A bolted cover closes an oil-filled tank against a gasket. Design the rim that carries it across each short end; 1,000 a year.

Datum: inner face of the tank's end wall, at mid-width, level with the rim's top. Outward is positive.

- End wall: steel, 502 wide, top edge 51 below datum, to be lapped by 12, oil-tight. Its fins reach 84 outward and begin 54 below datum.
- Gasket: 30 wide, from 5 to 35 outward. A 6 mm square stop bar lies from -5 to 1.
- M8 bolts 19 outward, at ±25, ±108, ±190 and ±273 across; nuts go on from below.
- The long sides' rims end 5 inside the datum. Their upright legs' outer faces are at ±251, their flanges reach ±286. The corners must give the gasket an unbroken seat.
- Each bolt carries up to 600 N besides the gasket's squeeze.

The rim needs a flat seat and an upright leg to weld to the wall, which is an angle: 63 x 40 x 5 in S235, sawn to length and drilled in a jig.

The leg is 63 high because the wall ends 51 below the seat and is lapped by 12. The gap leaves room for nuts and a spanner. The 40 mm flange runs from -5 to 35, so stop bar and gasket both lie on it.

At the corners the flange runs on to the full 572, so the gasket crosses no open gap. The leg is milled away beyond ±251, where it has no wall to lap; the cutter leaves a 6 mm radius under the flange.

The bolts sit 1 mm from the gasket's middle, so its squeeze hardly bends the flange. The 600 N has a lever of 19 mm to the leg. Over one bolt pitch of 83, that is 11,400 / (83 x 5² / 6) = 33 MPa.

The model, in FreeCAD:

```python
"""End rim. Its flange runs on to the corners; its leg is coped back to the tank. The origin is at the heel, 5 inside the datum."""

import FreeCAD as App
import Part
from FreeCAD import Vector

SIDES = (-1, 1)
CLEAR = {3: 3.4, 5: 5.5, 6: 6.6, 8: 9, 10: 11, 12: 13.5, 16: 17.5, 30: 31}
TANK_X, TANK_Y = 623, 251  # to the inside of the fin walls
RIM_H, RIM_W, RIM_T = 63, 40, 5
COPE_R = 6  # the corner that the cutter leaves under the flange
MOUTH_X, MOUTH_Y = TANK_X - RIM_T, TANK_Y - RIM_T
BOLT_X = 642
BOLT_Y = 273
END_BOLT_YS = (-190, -108, -25, 25, 108, 190)
END_RIM_HOLES = [(y, BOLT_X - MOUTH_X) for y in (-BOLT_Y, *END_BOLT_YS, BOLT_Y)]


def rim_section(x):
    """The angle, with its heel at the origin, its flange toward +y."""
    corners = [(0, 0), (0, -RIM_H), (RIM_T, -RIM_H), (RIM_T, -RIM_T), (RIM_W, -RIM_T), (RIM_W, 0), (0, 0)]
    return Part.Face(Part.makePolygon([Vector(x, y, z) for y, z in corners]))


half_length = MOUTH_Y + RIM_W
rim = rim_section(-half_length).extrude(Vector(2 * half_length, 0, 0))

cutters = []
for side in SIDES:
    corner = Vector(side * (TANK_Y + RIM_W) - RIM_W, 0, -RIM_T - 2 * RIM_H)
    cope = Part.makeBox(2 * RIM_W, RIM_T, 2 * RIM_H, corner)
    cutters.append(cope.makeFillet(COPE_R, [e for e in cope.Edges if abs(e.Length - RIM_T) < 1e-6]))
for x, y in END_RIM_HOLES:
    cutters.append(Part.makeCylinder(CLEAR[8] / 2, 3 * RIM_T, Vector(x, y, -2 * RIM_T)))

result = rim.cut(cutters).removeSplitter()
Part.show(result)
```
